This is the floor of a small robot arm's turret. It joins the turret to the servo that swings it. Distances run from the swing axis, forward positive.
- Two upright side plates, 3 mm thick, inner faces 24 mm left and right. Each has slots 12.2 x 3.2 mm centred at -9 and +17.
- Cross walls front and rear, with faces at +28.5 and -20.5.
- A two-armed servo horn lies on top. Its hub, 7 mm across, passes down through the floor; its arms have screw holes 12.5 mm from the axis, for ST2.2 tapping screws.
- A fixed slide ring underneath, 36 to 47 mm in diameter, on which the floor rubs.
- The arm always leans forward: 0.15 N m of tilt, about 6 N on the ring's front edge. Servo torque up to 0.18 N m.
- Room temperature, dry. One needed.

The floor passes on swing torque and must not let the arm's weight rock the horn. It is flat with a few holes, so I laser-cut it from 3 mm acrylic, which also gives the ring a smooth face to rub on.

The plate is 48.8 x 48 mm and sits 0.1 mm clear of each cross wall. Two 12 mm tabs a side enter the side plates and end flush with their outer faces.

A 7.2 mm hole passes the horn's hub. I lay the horn fore and aft, with 1.7 mm pilots drilled at 12.5 mm each way. Its screws are then 25 mm apart in the direction in which the arm tilts; set crosswise they would both lie on the tilt line. At stall each screw sees 0.18 / 0.025 = 7 N.

The ring's 6 N acts 11 mm beyond the front screw. That is 66 N mm on a section of about 78 mm³, or just under 1 MPa.

The model, in build123d:

```python
"""Turret floor. The base horn lies fore and aft on it, so that its two screws are spaced against the arm's weight."""

from build123d import *

SHEET = 3  # acrylic, for the chassis and the arm
FIT = 0.2  # play of a tab in its slot
HORN_HUB = 7
HORN_FAR = 12.5
HORN_PILOT = 1.7
TURRET_HALF = 24  # to the inner face of a side plate
STRUT_U = (30, -22)
FLOOR_TABS, FLOOR_TAB = (-9, 17), 12


def holes(diameter, *points):
    with Locations(*points):
        Circle(diameter / 2, mode=Mode.SUBTRACT)


with BuildPart() as floor:
    with BuildSketch():
        with Locations((sum(STRUT_U) / 2, 0)):
            Rectangle(STRUT_U[0] - STRUT_U[1] - SHEET - FIT, 2 * TURRET_HALF)
        with Locations(*[(u, 0) for u in FLOOR_TABS]):
            Rectangle(FLOOR_TAB, 2 * (TURRET_HALF + SHEET))
        holes(HORN_HUB + FIT, (0, 0))
        holes(HORN_PILOT, (HORN_FAR, 0), (-HORN_FAR, 0))
    extrude(amount=SHEET)

result = floor.part
```
